- Closes the rear of a sealed camera tube and carries its desiccant breather.
- Datum: the tube's rear end face. The tube is 65 mm outside. Its bore is 58.6 mm for the first 10 mm, tapers over 3 mm to 57 mm, and stays so to 22 mm deep; beyond that it is 56 mm.
- Three 3.4 mm holes pass the tube's wall, 120° apart and 6 mm from the end.
- Seal available: O-ring 53 × 2 mm.
- Breather: M16 × 1.5 thread, 10 mm long, under a 34 mm flange; 70 g.
- Wiring inside begins about 30 mm from the end.
- Rain, dust and washing; bumps of 3 g. The cap must come off for service.
- Quantity: 40 a year.

A round seal seat and a central thread make this a turned part: 6061-T6 bar, two chuckings, painted black.

A 56.8 mm spigot reaches 20 mm into the tube. Its groove has a 53.8 mm root, which leaves 1.6 mm to the bore and squeezes the 2 mm ring by 20%. The ring sits 16 mm in, beyond the tube's screw holes, so water in those holes stays outside the seal. Until it reaches the taper the ring runs in the wide mouth and doesn't scrape over their edges.

A 58.4 mm step behind the groove centres the cap and takes three M3 threads. They are blind, so they open no path inward.

The breather screws into 14 mm of M16 × 1.5 and seats on a 44 mm face. Its parallel thread doesn't seal by itself, so it goes in with thread sealant. A 38 mm recess inside lightens the cap. Outside, an 8 mm rim matches the tube's 65 mm and then tapers to the breather.

The model, in FreeCAD:

```python
"""Camera cap."""

import math
import FreeCAD as App
import Part
from FreeCAD import Vector

Z = Vector(0, 0, 1)


def sin(degrees):
    return math.sin(math.radians(degrees))


def cos(degrees):
    return math.cos(math.radians(degrees))


def tan(degrees):
    return math.tan(math.radians(degrees))


PITCH = {3: 0.5, 4: 0.7, 5: 0.8, 6: 1, 8: 1.25, 10: 1.5, 12: 1.75, 16: 2, 20: 2.5}
TUBE_D = 65
SPIGOT_D, SEAL_ROOT_D, SEAL_WIDTH, SEAL_BACK, TUBE_SCREW_BACK = 56.8, 53.8, 2.8, 16, 6
TUBE_MOUTH = (58.6, 10)
BARREL_BORE = 38


def turned(points):
    """Revolves corners (r, z) about the z axis."""
    corners = [Vector(r, 0, z) for r, z in points]
    profile = Part.Face(Part.makePolygon(corners + corners[:1]))
    return profile.revolve(Vector(0, 0, 0), Z, 360)


def span(size, middle=0):
    return middle - size / 2, middle + size / 2


def holes(part, d, points, way, depth):
    for p in points:
        part = part.cut(Part.makeCylinder(d / 2, depth, p, way))
    return part


def blind_holes(part, d, points, way, depth):
    """Drilled holes that end in the drill's point."""
    part = holes(part, d, points, way, depth)
    for p in points:
        part = part.cut(Part.makeCone(d / 2, 0, d / 2 / tan(59), p + way * depth, way))
    return part


def tapped(part, m, points, way, depth):
    """Blind threads, drilled three pitches deeper."""
    part = holes(part, m, points, way, depth)
    return blind_holes(part, m - PITCH[m], points, way, depth + 3 * PITCH[m])


TUBE_SCREW_WAYS = [Vector(cos(a), sin(a), 0) for a in (60, 180, 300)]
SPIGOT_STEP_R = TUBE_MOUTH[0] / 2 - 0.1


def sealed_spigot(length):
    """Corners (r, z) of a spigot with its O-ring groove, from its tip up to the shoulder at z = 0."""
    r, (low, high), step = SPIGOT_D / 2, span(SEAL_WIDTH, -SEAL_BACK), TUBE_MOUTH[1] - 0.5
    return [(r - 1, -length), (r, 1 - length), (r, low), (SEAL_ROOT_D / 2, low), (SEAL_ROOT_D / 2, high), (r, high), (r, -step), (SPIGOT_STEP_R, -step), (SPIGOT_STEP_R, 0), (TUBE_D / 2, 0)]


def spigot_threads(part):
    """They are blind, as they lie outside the O-ring."""
    for way in TUBE_SCREW_WAYS:
        part = tapped(part, 3, [way * SPIGOT_STEP_R - Z * TUBE_SCREW_BACK], way * -1, 6)
    return part


cap = turned([(BARREL_BORE / 2, -20), *sealed_spigot(20), (TUBE_D / 2, 8), (22, 22), (8, 22), (8, 8), (BARREL_BORE / 2, 8)])  # M16 x 1.5 for the breather
cap = spigot_threads(cap)

result = cap
Part.show(result)
```
